In a 1600 A switchboard, a pair of these conductors, 12.7 mm apart, takes one phase from a breaker terminal down to a horizontal bus; 2000 are needed a year. From the middle of the terminal joint, the bus's middle is 434.8 mm lower and 115 mm farther back, and the bus is 101.6 mm high. The neutral's bus, as high and as far back, runs 152.4 mm above it and needs 25.4 mm of air to the conductors. Both joints have four M12 bolts on a 44.45 mm square; those of the terminal joint have 14.38 mm ribbed necks, which are drawn into the rear conductor. Between 72 and 117 mm below the datum the pair passes through a 104 x 28 mm window, and from there to 130 mm through one of 102.2 x 26 mm, in the brace that holds it. An M5 screw for a voltage tap sits 258 mm down, and an M10 bolt with a spacer 285 mm down, both on the centre line of the straight upper run. Each conductor carries 800 A. In a 50 kA fault the two attract each other with 11.6 kN/m. The air is dry.

Copper bar of 101.6 x 6.35 mm gives 645 mm², so 800 A makes 1.24 A/mm². Two bars and their 12.7 mm gap measure 25.4 mm, which passes the 28 mm window, and the brace's 26 mm one with 0.6 mm to spare.

The bar is bent flat, drilled in a jig and tinned for its joints. The 115 mm offset slopes at 60° from the vertical and uses only 66 mm of height. A 45° slope would begin 263 mm down and run into the spacer bolt at 285 mm; this one begins at 312 mm. It passes the lower front edge of the neutral's bus at 26.1 mm, against the 25.4 mm needed.

The lower bend's corner lies 6 mm above the bus. With a 9.5 mm inside radius the bend runs out after 5.5 mm, so the joint face is flat over the bus's whole height.

Each joint has four 14.3 mm holes; in the rear conductor the upper four grip the bolts' ribbed necks. The spacer bolt gets 11 mm, and the tap screw an M5 thread in the copper.

The part in FreeCAD (millimetres):

```python
"""Load riser A. From a load terminal, where its origin is, down and back to its through bus."""

import math
import FreeCAD as App
import Part
from FreeCAD import Vector

PITCH = 38.1
DEPTH = 16 * PITCH
HEIGHT = 61 * PITCH
BASE_H = PITCH
MID_Y = DEPTH / 2
MID_Z = (HEIGHT + BASE_H) / 2
M10_CLEAR = 11
SIDE_RAIL_PITCH = 25.4
BRACE_LEVEL = 21 * PITCH  # underside of the brace
CHANNEL_EDGE = 14
SEAT_Y, LINE_SUPPORT_Y = (MID_Y + n * SIDE_RAIL_PITCH - CHANNEL_EDGE for n in (0.5, 6))  # fronts of the steel channels that carry the breaker and the supply's insulators
BAR_W, BAR_T, BAR_R, BAR_SLANT = 101.6, 6.35, 9.5, 60
NEMA_PITCH, NEMA_HOLE, LAP = 44.45, 14.3, 88  # NEMA four-hole pad
INSULATOR_H = 50
BUS_Y = LINE_SUPPORT_Y - INSULATOR_H - 2 * BAR_T
BUS_PITCH = 4 * PITCH
PHASE_ZS = [17 * PITCH - k * BUS_PITCH for k in range(1, 4)]
PAD_END = PITCH
FILLER_Z = 645
TAP_SCREW_D = 5
TAP_Z = BRACE_LEVEL - 70
TAP_FUSE_L = 58
PLATE_Z = -50.7
BREAKER_Y = SEAT_Y + PLATE_Z
STRAP_END = 295
PAD_Y = STRAP_END - LAP / 2
RISER_Y = BREAKER_Y + 2 * BAR_T  # middle of the pair; both conductors lie behind the breaker's terminal, so that the breaker comes off forward


def turned(point, angle):
    return App.Rotation(Vector(1, 0, 0), angle).multVec(point)


RISER_OFFSET = BUS_Y - RISER_Y
RISER_SLANT = RISER_OFFSET / math.tan(math.radians(BAR_SLANT))
LOAD_PAD_Z = MID_Z - PAD_Y
LOAD_BEND = BAR_W / 2 + 6
LOAD_DROPS = [z - LOAD_PAD_Z for z in PHASE_ZS]
FILLER_ZS = [[FILLER_Z - k * BUS_PITCH for k in range(phase + 1)] for phase in range(3)]
LOAD_RISERS = [[(0, PAD_END), (0, z + LOAD_BEND + RISER_SLANT), (RISER_OFFSET, z + LOAD_BEND), (RISER_OFFSET, z - BAR_W / 2)] for z in LOAD_DROPS]


def outline(*corners):
    """A polygon; each corner is a point and its radius."""
    points = [point for point, radius in corners]
    stops = []
    for (point, radius), last, following in zip(corners, points[-1:] + points[:-1], points[1:] + points[:1]):
        if not radius:
            stops.append([point])
            continue
        back, ahead = (last - point).normalize(), (following - point).normalize()
        half = back.getAngle(ahead) / 2
        reach = radius / math.tan(half)
        middle = point + (back + ahead).normalize() * (radius / math.sin(half) - radius)
        stops.append([point + back * reach, middle, point + ahead * reach])
    edges = []
    for stop, following in zip(stops, stops[1:] + stops[:1]):
        if len(stop) == 3:
            edges.append(Part.Arc(*stop).toShape())
        edges.append(Part.LineSegment(stop[-1], following[0]).toShape())
    return Part.Face(Part.Wire(edges))


def folded(line, t, r):
    """The section, in the YZ plane, of sheet t thick whose face follows the line, with the metal on its left and inside radius r."""
    line = [Vector(0, y, z) for y, z in line]
    ways = [(b - a).normalize() for a, b in zip(line, line[1:])]
    near, far = [], []
    for point, before, after in zip(line, [ways[0], *ways], [*ways, ways[-1]]):
        other = point + turned(before + after, 90) * (t / (1 + before.dot(after)))
        turn = before.cross(after).x
        radii = (0, 0) if abs(turn) < 1e-6 else (r + t, r) if turn > 0 else (r, r + t)
        near.append((point, radii[0]))
        far.append((other, radii[1]))
    return outline(*near, *reversed(far))


def holes(points, d, depth):
    """Cutters for holes square to the XZ plane, to that depth on both sides of it."""
    return [Part.makeCylinder(d / 2, 2 * depth, Vector(x, -depth, z), Vector(0, 1, 0)) for x, z in points]


def grid(xs, zs):
    return [(x, z) for x in xs for z in zs]


def both(size, about=0):
    return about - size, about + size


def nema_pad(x, z):
    return grid(both(NEMA_PITCH / 2, x), both(NEMA_PITCH / 2, z))


phase = 0

section = folded(LOAD_RISERS[phase], BAR_T, BAR_R)
part = section.translated(Vector(-BAR_W / 2, 0, 0)).extrude(Vector(BAR_W, 0, 0))
part = part.cut(
    holes(nema_pad(0, 0) + nema_pad(0, LOAD_DROPS[phase]), NEMA_HOLE, DEPTH)
    + holes([(0, z - LOAD_PAD_Z) for z in FILLER_ZS[phase]], M10_CLEAR, DEPTH)
    + holes([(0, TAP_Z - TAP_FUSE_L - LOAD_PAD_Z)], TAP_SCREW_D, DEPTH)
)

result = part
Part.show(result)
```
